To fix a shaft coupling without a key, a ring is drawn along the slit aluminium cone of the coupling's hub and squeezes it on to a 38 mm shaft, tightly enough for 140 Nm in both directions. The datum is the hub's flange face, where the cone is 48 mm across; it narrows by 0.14 mm per mm and ends at 27.5 mm. Eight M6 screws come through the flange on a 62 mm circle, 21° to either side of each diagonal, and reach 20.5 mm past the datum. They pull with about 8 kN each. The coupling is 80 mm across and turns at 2000 rpm. The ring must have room to be drawn up. 1500 are wanted yearly.

Eight screws pull with 64 kN. On this taper, with friction of 0.15, that becomes 64 / (0.07 + 0.15) = 290 kN of squeeze, spread round the bore. The ring must take it as hoop tension, so it is steel, C45, and thick: 80 mm outside. At its weakest section, through a screw hole, the mean stress is 46 kN / 280 mm² = about 165 MPa.

The bore is turned to the cone's own taper, so it bears along its whole length, with a small chamfer at the wide end to start it on the cone. The ring is 25.5 mm long and starts 2 mm from the flange. That gap is its travel as it is drawn up.

The eight threads are M6, tapped right through, and the screws engage over 18.5 mm. Turning gives the taper and both faces; a film of oil protects the steel.

The part in CadQuery (millimetres):

```python
"""Clamping ring. The hub's flange face, the brief's datum, is at z = 16.5; z runs on toward the cone's narrow end."""

import math
import cadquery as cq

LEAD_IN = 0.5
COUPLING_R = 40
JAWS = 4
HUB_FLANGE = 16.5
HUB_L = 44
RING_GAP = 2
CONE_R = 24
CONE_SLOPE = 0.07
CLAMP_M = 6
CLAMP_R = 31
CLAMP_OFFSET = 21


def polar(r, angle):
    return r * math.cos(math.radians(angle)), r * math.sin(math.radians(angle))


def cone_r(z):
    return CONE_R - CONE_SLOPE * (z - HUB_FLANGE)


CLAMP_SCREWS = [polar(CLAMP_R, 45 + 90 * k + side * CLAMP_OFFSET) for k in range(JAWS) for side in (-1, 1)]
RING_Z = HUB_FLANGE + RING_GAP
RING_OUTSIDE = [(COUPLING_R - LEAD_IN, RING_Z), (COUPLING_R, RING_Z + LEAD_IN), (COUPLING_R, HUB_L - LEAD_IN), (COUPLING_R - LEAD_IN, HUB_L)]
RING_INSIDE = [(cone_r(RING_Z) + LEAD_IN, RING_Z), (cone_r(RING_Z + LEAD_IN), RING_Z + LEAD_IN), (cone_r(HUB_L), HUB_L)]

result = (
    cq.Workplane("XZ")
    .polyline(RING_OUTSIDE + RING_INSIDE[::-1])
    .close()
    .revolve(360, (0, 0, 0), (0, 1, 0))
    .faces(">Z")
    .workplane(origin=(0, 0, HUB_L))
    .pushPoints(CLAMP_SCREWS)
    .hole(CLAMP_M)
)
```
